While a bearing unit is off its shaft, something must keep its rear washer from sliding off the sleeve. That is this part's only job; it carries no working thrust, but fitting the unit to its shaft can load it with about 3 kN through the washer.

Work from the sleeve's rear end. The sleeve is 48.96 mm across and has a round-bottomed groove, 1.3 mm wide and 47.6 mm across its floor, centred 2 mm from that end. A lead-in on the sleeve helps the part on.

The washer surrounds the groove with a recess 51.6 mm across, open to the rear, with its floor 2.6 mm from the datum. The washer's 49.06 mm bore has a 0.4 mm chamfer at that floor, and this is what pushes on the part.

It must go on last, from the rear, and stay put at 3,000 rpm in oil at 100 °C. We use 10,000 a year.

The part has to open over the sleeve and close again, so it is a ring coiled from round spring steel wire, cropped and tumbled. It needs no press tool.

Wire of 1.2 mm fits the 1.3 mm groove with 0.05 mm on each side. The groove is 0.68 mm deep, so the wire sinks past its middle. The washer's chamfer then pushes it inward, further into the groove, so the 3 kN cannot lift it out.

Fitted, the ring measures 47.6 mm inside and 50 mm outside. To pass over the sleeve it opens to 48.96 + 2 x 1.2 = 51.36 mm, which still clears the recess by 0.12 mm a side.

The wire covers 335° of the circle, so it holds the washer nearly all round. The remaining gap is 10.6 mm. The wire is coiled a little tighter than the groove, so that it grips at speed.

CAD program (build123d, mm):

```python
"""Snap ring, drawn as it sits in the groove, not as coiled. Z = 0 is the middle of the wire, 2 mm in from the sleeve's rear end."""

from build123d import *

WIRE_D = 1.2
SNAP_ARC = 335
SNAP_GROOVE_D = 47.6
SNAP_CIRCLE = SNAP_GROOVE_D + WIRE_D

with BuildPart() as ring:
    with BuildSketch(Plane.XZ):
        with Locations((SNAP_CIRCLE / 2, 0)):
            Circle(WIRE_D / 2)
    revolve(axis=Axis.Z, revolution_arc=SNAP_ARC)

result = ring.part
```
